- Holds a small microphone behind a sound hole in a webcam's housing, so that it hears the room and not the inside of the case.
- Datum: the centre of the sound hole on the wall's inner face; depth runs inward.
- Housing: the hole is Ø1.1 and meets the wall at 32° from square. The inner face is hollow, about 27 mm in radius.
- Two ribs stand 5.4 mm apart, centred on the hole; a ledge lies 2.85 mm above it.
- Microphone: Ø4 × 1.5 mm, sound port in the middle of its front, lead at the back.
- A circuit board begins 3 mm inward, with its underside 0.85 mm above the hole's centre; the microphone's lead passes below it.
- No outside load; motors in the same product shake the housing slightly. Air inside reaches 70 °C.
- 200,000 a year.

The boot has to seal on a slightly hollow wall and keep vibration from the microphone, so it is soft: EPDM, moulded, parted at its open end.

It is a round cup, Ø5.4, which just fills the space between the ribs. The bore is Ø3.7 for a Ø4 microphone, so the rubber grips by 0.3 mm and closes round its side. The pocket is 1.5 mm deep, as deep as the microphone, behind a 1 mm floor. That makes 2.5 mm in all and leaves 0.5 mm before the circuit board.

The slanted Ø1.1 hole opens on the wall as an oval 1.1/cos 32° = 1.3 mm long. The floor's hole is therefore Ø1.5, so its edge doesn't cover the opening. Across 5.4 mm the wall is hollow by only 2.7²/(2 × 27) = 0.13 mm, which the flat rubber face can follow. The outer edge of that face is rounded by 0.5 mm. Nothing presses the boot onto the wall, so a thin adhesive ring on the face, Ø4.4 outside and Ø1.5 inside, holds it there and makes the seal. EPDM takes adhesive badly, so the face is primed first.

The model, in CadQuery:

```python
"""Microphone boot."""

import cadquery as cq

BOOT_D = 5.4
BOOT_L = 2.5
BOOT_WALL = 1
BOOT_BORE = 3.7

result = (
    cq.Workplane("XZ")
    .moveTo(0.75, 0)
    .lineTo(BOOT_D / 2 - 0.5, 0)
    .tangentArcPoint((BOOT_D / 2, 0.5), relative=False)
    .lineTo(BOOT_D / 2, BOOT_L)
    .lineTo(BOOT_BORE / 2, BOOT_L)
    .lineTo(BOOT_BORE / 2, BOOT_WALL)
    .lineTo(0.75, BOOT_WALL)
    .close()
    .revolve(360, (0, 0, 0), (0, 1, 0))
)
```
